A sprocket hub turns on a fixed axle with two taper bearings. This piece holds the bearings on and gives the outer seal something to run on. Zero is the outer bearing's outer face, positive outward.

The axle's end, 20 in diameter, stands out to 2.5 and has an M10 thread for a central bolt. The piece must press on the bearing's inner ring, which is 32 across, and not on the axle. A spacer between the two inner rings carries the bolt's force past the rollers and sets their play. The seal is a standard 30 × 42 × 5. It sits in the turning hub from 0.5 to 5.5, level with the hub's end, and its lips need a smooth, concentric track. Bolt heads on the sprocket leave a free circle of 60 round the axle.

Mud presses on the seal from outside. 200 a year.

Seal track, pilot and clamping face must all be true to each other, so I turn them in one chucking. Free-cutting steel 11SMnPb30 gives a good finish for the lips, and the loads on it are low.

The nose is 29.9 mm across and 6 long, with a 1 mm chamfer to slip under the lips. Its end face clamps the bearing. A 20 mm pilot bore, 3 deep, fits over the axle's end, so the seal track runs concentric. The axle reaches only 2.5 into it, and the 0.5 mm left makes sure that the bolt's force goes into the bearing.

Outside the nose a 39 mm collar, 3 thick, stands 0.5 mm off the turning seal. It covers most of the seal's face and keeps coarse dirt and grass away from the lips. The bolt passes through an 11 mm hole.

CAD program (build123d, mm):

```python
"""End cap. It clamps the cones, and the outer seal runs on its nose."""

from build123d import *

BRG_BORE = 20
SEAL_BORE, SEAL_W = 30, 5                                   # shaft seal 30 x 42 x 5 with a dust lip
LEAD = 0.5                                                  # lead-in chamfers
BOLT_HOLE_D = 11
SEAL_GAP = 0.5                              # between a seal and what stands still on either side of it
SEAL_TRACK_D, SEAL_LEAD = SEAL_BORE - 0.1, 1                # h11, finely turned
END_CAP_PILOT = 3                           # the journal centres the end cap in the outer seal
END_CAP_D, END_CAP_T = 39, 3
SEAL_TRACK_L = SEAL_W + 2 * SEAL_GAP        # length of the end cap's nose
UP = (Align.CENTER, Align.CENTER, Align.MIN)


def rims(builder, *circles):
    """The round edges about z that have the given (diameter, height)."""
    return [e for e in builder.edges().filter_by(GeomType.CIRCLE)
            if any(abs(2 * e.radius - d) < 0.001 and (e.arc_center - Vector(0, 0, z)).length < 0.001 for d, z in circles)]


with BuildPart() as cap:
    Cylinder(SEAL_TRACK_D / 2, SEAL_TRACK_L, align=UP)
    with Locations((0, 0, SEAL_TRACK_L)):
        Cylinder(END_CAP_D / 2, END_CAP_T, align=UP)
    with Locations(Plane.YX):
        CounterBoreHole(BOLT_HOLE_D / 2, BRG_BORE / 2, END_CAP_PILOT)
    chamfer(rims(cap, (SEAL_TRACK_D, 0)), SEAL_LEAD)
    chamfer(rims(cap, (END_CAP_D, SEAL_TRACK_L + END_CAP_T), (BRG_BORE, 0)), LEAD)

result = cap.part
```
